Both flanks of a welding cart are closed by a removable panel, 400 a year in all. Heights are from the floor, lengths from the cart's middle, rearward positive. The panel lies between posts at ±410 mm, from the underside at 130 mm to a deck whose lower face is at 807 mm. Frame rails take ST4.8 screws at 162, 560 and 787 mm, each at −370, 0 and 370 mm. A power source stands behind one panel and a water cooler behind the other, up to 539 mm, and fans draw 800 m³/h through both flanks and the door. Above 580 mm lies a closed electrical bay. Its device rail is 540 mm long, centred at 80 mm and 680 mm up, with devices up to 99 mm tall, and must be reached without removing the panel. A separate cover bolts on at 590 x 110 mm pitch with M5. Fingers must stay out, and the panel must be earthed.

The rails behind carry the load, so this is skin: flat 1.5 mm DC01, laser cut and powder coated. Without folds one blank serves both flanks. The cover's nuts then make it a left or a right panel: the hatch is off centre and the nuts sit on the inner face, so half the blanks get them on one face and half on the other.

It measures 816 x 676 mm, which leaves 2 mm at each post and 1 mm under the deck. Nine 6 mm holes clear the tapping screws.

Forty slots of 90 x 6 mm sit beside the power source or cooler, well below the electrical bay. They open 213 cm² per panel. If the two flanks fed the fans alone, air would enter at about 5 m/s, and the door lowers that. At 6 mm the slots keep fingers out.

The hatch is 560 x 150 mm: 10 mm longer than the device rail at each end, and about 25 mm clear above and below the tallest device. Four 6.4 mm holes take self-clinching M5 nuts for the cover. A 5.5 mm hole ahead of the hatch is for the earth screw. Powder insulates, so the inner face is masked round this hole, 14 mm across, and the earth lug's 10 mm washer bears on bare metal.

CAD program (CadQuery, mm):

```python
"""Side panel, laid flat: x is the length from the cart's middle, y the height from the floor, z the thickness."""

import cadquery as cq

CART_L = 1050
BASE_Z = 130
DECK_Z = 810
HEAD_T = 115
PANEL_T = 1.5
DECK_T = 3
END = CART_L / 2
HEAD_Y = END - HEAD_T
TUBE = 40
PAD_T = 12
LOW_RAIL_Z, TOP_RAIL_Z = BASE_Z + PAD_T + TUBE / 2, DECK_Z - DECK_T - TUBE / 2
SHELF_Z = 580
SHELF_RAIL_Z = SHELF_Z - TUBE / 2
PANEL_SCREW_YS = (-370, 0, 370)
CLINCH_D = 6.4
LOUVRE, LOUVRE_PITCH = (90, 6), (110, 20)
HATCH = (560, 150)
HATCH_AT = (80, 680)
COVER_SCREWS = (590, 110)
SIDE_EARTH_AT = (-270, 640)
CLEAR = {3: 3.4, 4: 4.5, 5: 5.5, 6: 6.6, 8: 9, 10: 11}


def corners(pitch, at=(0, 0)):
    return [(at[0] + sx * pitch[0] / 2, at[1] + sy * pitch[1] / 2) for sy in (-1, 1) for sx in (-1, 1)]


def rounded_plate(size, radius, at):
    return cq.Workplane("XY").center(*at).rect(*size).extrude(PANEL_T).edges("|Z").fillet(radius)


def louvres(count, at):
    return cq.Workplane("XY").center(*at).rarray(*LOUVRE_PITCH, *count).slot2D(*LOUVRE).extrude(PANEL_T)


def holes(diameter, points):
    return cq.Workplane("XY").pushPoints(points).circle(diameter / 2).extrude(PANEL_T)


PANEL_SCREWS = [(y, z) for z in (LOW_RAIL_Z, SHELF_RAIL_Z, TOP_RAIL_Z) for y in PANEL_SCREW_YS]


def make_side_panel():
    top = DECK_Z - DECK_T - 1
    return (
        rounded_plate((2 * HEAD_Y - 4, top - BASE_Z), 3, (0, (BASE_Z + top) / 2))
        .cut(louvres((5, 8), (0, 340)))
        .cut(rounded_plate(HATCH, 8, HATCH_AT))
        .cut(holes(CLINCH_D, corners(COVER_SCREWS, HATCH_AT)))
        .cut(holes(6, PANEL_SCREWS))
        .cut(holes(CLEAR[5], [SIDE_EARTH_AT]))
    )


result = make_side_panel()
```
